- Gripping face of the front one of two tines on a log grapple.
- Datum: pivot axis and the tine's middle plane; x toward the log, y up, z toward the other tine.
- Two cheeks, 12 mm thick, reach from z = −50 to 50 outside. Their front edges run from (78, −110) to a knee at (−8, −485), with a 40 mm radius, and on to (74, −753). Behind that, the cheeks end in a tip at (62, −760).
- An opposing tong swings past on the +z side, 20 mm from the cheek.
- Nothing limits the face on the −z side below y = −250; above that, keep to the cheeks' width.
- Logs slide along it under load, with up to 34 kN near y = −586. A wider bearing there spares the wood.
- Bark, grit, frost.
- 6 a year.

Logs slide over this face under load, so it is 10 mm wear steel of 450 HB, laser-cut, bent once at the knee and welded to the cheeks with preheat.

The plate is 100 mm wide at the top. Between y = −250 and −320 it widens to 160 mm, all on the free side, because the opposing tong leaves only 20 mm on the other. The overhang is 60 mm. If the log presses evenly, 34 × 60 / 160 = 12.8 kN acts on it at 30 mm. Spread over 100 mm of length, that gives 384,000 / 1,667 = 230 MPa, well within this steel.

The 30 mm inside radius at the knee matches the cheeks' 40 mm. At the bottom the plate runs 8 mm past the cheeks' front edges, but ends only 0.65 mm below their tips. Once the tong has closed by 3°, the tips are lower than the plate and meet the ground first, so they need a bead of hardfacing.

The model, in CadQuery:

```python
"""Front tine wear plate."""

import math
import cadquery as cq

TINE_W = 100
TINE_FLARE = 60
FLARE_AT = (-250, -320)
WEAR_T = 10
WEAR_R = 30
TONG_FACE = [(78, -110), (-8, -485), (74, -753)]


def polar(r, angle, centre=(0, 0)):
    return (centre[0] + r * math.cos(math.radians(angle)), centre[1] + r * math.sin(math.radians(angle)))


def heading(a, b):
    return math.degrees(math.atan2(b[1] - a[1], b[0] - a[0]))


side = -1

root, knee, tip = TONG_FACE
way = heading(root, knee)
tip_way = heading(knee, tip)
end = polar(8, tip_way, tip)
inner_knee = polar(WEAR_T / math.cos(math.radians((tip_way - way) / 2)), (way + tip_way) / 2 + 90, knee)
narrow, wide = ((z - root[1]) / math.sin(math.radians(way)) for z in FLARE_AT)
face = cq.Plane(origin=(*root, 0), xDir=(*polar(1, way), 0), normal=(*polar(1, way - 90), 0))
edge = TINE_W / 2
middle = side * TINE_FLARE / 2

plate = (
    cq.Workplane("XY", origin=(0, 0, -side * edge))
    .polyline([root, knee, end, polar(WEAR_T, tip_way + 90, end), inner_knee, polar(WEAR_T, way + 90, root)])
    .close()
    .extrude(side * (TINE_W + TINE_FLARE))
    .edges(cq.selectors.NearestToPointSelector((*knee, middle)))
    .fillet(WEAR_R + WEAR_T)
    .edges(cq.selectors.NearestToPointSelector((*inner_knee, middle)))
    .fillet(WEAR_R)
)

waist = (
    cq.Workplane(face)
    .polyline([
        (-10, side * edge),
        (narrow, side * edge),
        (wide, side * (edge + TINE_FLARE)),
        (-10, side * (edge + TINE_FLARE)),
    ])
    .close()
    .extrude(WEAR_T, both=True)
    .edges(cq.selectors.NearestToPointSelector(face.toWorldCoords((narrow, side * edge, 0)).toTuple()))
    .fillet(40)
)

result = plate.cut(waist)
```
